Inside a plasma torch, a 28 mm brushless motor must stand parallel to the nozzle's axis and drive it by a toothed belt at 28 mm centres, toward 50 degrees. The motor has a 10 mm pilot and two M3 screws 19 apart, square to the line of centres. Three M3 pillars carry the plate on a 24.5 mm radius at 110, 230 and 350 degrees, and a 16 mm ceramic tube with high voltage inside passes up the axis. The housing is 68 x 74 inside with cut corners, and screw ports 8 across intrude, centred 32 from the axis at 0 and 180 degrees and 35 from it at 90 and 270. Belt pull reaches 13 N; ozone is present; 200 a year.

Ozone and a light load point to thin stainless sheet: 304, 2 mm, cut by laser with no further work. The belt's 13 N is little for a plate on three pillars.

The outline is two discs run together, 57 across around the tube for the pillars and 28 around the motor. It stays inside the cut corner of the housing. Two shallow bites of 11 mm diameter clear the screw ports at the sides.

The tube's hole is 22, which leaves 3 all round, so the plate never touches the ceramic. The pilot's hole is 10.3 and sets the belt's centre distance, within the play of the pillars' screws. Motor and pillar screws pass through 3.4 mm holes. There is no slot for tensioning; the fixed 28 mm centres match a standard 130 mm belt on 48 and 24 teeth.

CAD program (CadQuery, mm):

```python
"""Spin motor plate, 54 above the underside of the flange that carries its pillars; z runs up the nozzle's axis."""

import math
import cadquery as cq

CLEARANCE = {3: 3.4, 4: 4.5, 5: 5.5, 6: 6.6, 8: 9}


def polar(r, angle, z=0):
    return (r * math.cos(math.radians(angle)), r * math.sin(math.radians(angle)), z)


THIN_PLATE = 2
FLANGE_T = 12
BODY_PORTS = [(32, 0), (-32, 0), (0, 35), (0, -35)]
COLLAR_D = 56
SPIN_ANGLE = 50
SPIN_CENTRES = 28
SPIN_PILOT = 10
SPIN_MOTOR_D = 28
BOLT_R, PILLAR_L = 24.5, 40
RETAINER_TOP = FLANGE_T + THIN_PLATE
MOTOR_PLATE_Z = RETAINER_TOP + PILLAR_L
PILLARS_AT = [polar(BOLT_R, SPIN_ANGLE + a) for a in (60, 180, 300)]
SPIN_MOTOR_AT = cq.Plane(
    origin=polar(SPIN_CENTRES, SPIN_ANGLE, MOTOR_PLATE_Z),
    xDir=polar(1, SPIN_ANGLE),
    normal=(0, 0, 1),
)
SPIN_SCREWS = [(0, y) for y in (-9.5, 9.5)]
TUBE_D = 16

base = cq.Workplane("XY", origin=(0, 0, MOTOR_PLATE_Z))
spin = cq.Workplane(SPIN_MOTOR_AT)

plate = (
    base.circle((COLLAR_D + 1) / 2).extrude(THIN_PLATE)
    .union(spin.circle(SPIN_MOTOR_D / 2).extrude(THIN_PLATE))
    .cut(base.pushPoints(BODY_PORTS).circle(11 / 2).extrude(THIN_PLATE))
    .cut(base.circle((TUBE_D + 6) / 2).extrude(THIN_PLATE))
    .cut(spin.circle((SPIN_PILOT + 0.3) / 2).extrude(THIN_PLATE))
    .cut(spin.pushPoints(SPIN_SCREWS).circle(CLEARANCE[3] / 2).extrude(THIN_PLATE))
    .cut(base.pushPoints(PILLARS_AT).circle(CLEARANCE[3] / 2).extrude(THIN_PLATE))
)

result = plate
```
